- Job: carries two chain sheaves on the head of a forklift's lift cylinder, one on each side.
- The head is a steel block 104 wide with a through bore of 25.
- Each sheave has a sealed bearing, bore 25 and width 28, which stands directly against the block's side.
- An end washer, 36 across with a hole of 10.5, holds each bearing on. An M10 × 25 screw clamps it, and the washer is 4 thick.
- At the relief valve's pressure the cylinder pushes with 54 kN, so each sheave loads the part with 27 kN, 14 mm outside the block.
- The bearings' inner rings must be clamped against the block, and must not creep.
- 60 a year.

Bending at the block's side decides the material. There 27 kN × 14 mm = 378 Nm acts on a section of 24.97 across: 378,000 / 1,528 mm³ = 247 N/mm². The bore fixes the diameter, so strength has to come from the steel. Quenched and tempered 42CrMo4 leaves a good margin for repeated lifts.

The block and two bearings measure 104 + 2 × 28 = 160 mm. I make the shaft 159.6, so each end lies 0.2 inside the bearing's face. The washers then press on the bearings and not on the shaft, and they also keep the shaft from sliding.

Each end is tapped M10, 26 deep, for the 21 mm of screw that passes the washer. The shaft is turned from bar, with a chamfer of 1 at each end to lead it through the bore.

The model, in build123d:

```python
"""Crosshead shaft."""

import math
from build123d import *

SUB = Mode.SUBTRACT
PIN_D = 25
SHEAVE_W = 28
FREE_CHAIN_Y = 66


def rounded(before, corner, after, radius):
    """Start, middle and end of the arc that rounds a corner."""
    back, ahead = (before - corner).normalized(), (after - corner).normalized()
    half = math.radians(back.get_angle(ahead)) / 2
    middle = corner + (back + ahead).normalized() * (radius / math.sin(half) - radius)
    return corner + back * (radius / math.tan(half)), middle, corner + ahead * (radius / math.tan(half))


def outline(*corners, mode=Mode.ADD):
    """A polygon in the open sketch; a third number is that corner's radius."""
    points = [Vector(c[0], c[1]) for c in corners]
    turns = [rounded(points[k - 1], p, points[(k + 1) % len(points)], corners[k][2]) if len(corners[k]) > 2 else (p,) for k, p in enumerate(points)]
    edges = []
    for last, turn in zip(turns[-1:] + turns, turns):
        if (turn[0] - last[-1]).length > 1e-6:
            edges.append(Edge.make_line(last[-1], turn[0]))
        if len(turn) > 1:
            edges.append(Edge.make_three_point_arc(*turn))
    add(Face(Wire(edges)), mode=mode)


def holes(d, places, depth, skip=0):
    """A hole down each place's z axis; it begins skip below the place."""
    with Locations(*[at * Pos(0, 0, -skip) for at in places]):
        Cylinder(d / 2, depth, align=(Align.CENTER, Align.CENTER, Align.MAX), mode=SUB)


def spun(*profile, axis=Axis.Z, mode=Mode.ADD):
    """A closed profile of (radius, height) revolved about z or y."""
    with BuildSketch(Plane.XZ if axis == Axis.Z else Plane.XY) as section:
        outline(*profile)
    revolve(section.sketch, axis, mode=mode)


def ring_profile(bore, d, z0, z1, chamfer=0.5):
    a, b, c = bore / 2, d / 2, chamfer
    inside = [(a + c, z1), (a, z1 - c), (a, z0 + c), (a + c, z0)] if bore else [(0, z1), (0, z0)]
    return [(b - c, z0), (b, z0 + c), (b, z1 - c), (b - c, z1), *inside]


FLIP = Rot(180, 0, 0)
CROSSHEAD_HALF = FREE_CHAIN_Y - SHEAVE_W / 2
SHAFT_THREAD_L = 26

length = 2 * (CROSSHEAD_HALF + SHEAVE_W) - 0.4
with BuildPart() as shaft:
    spun(*ring_profile(0, PIN_D - 0.03, 0, length, 1))
    holes(10, [Pos(0, 0, length), FLIP], SHAFT_THREAD_L)

result = shaft.part
```
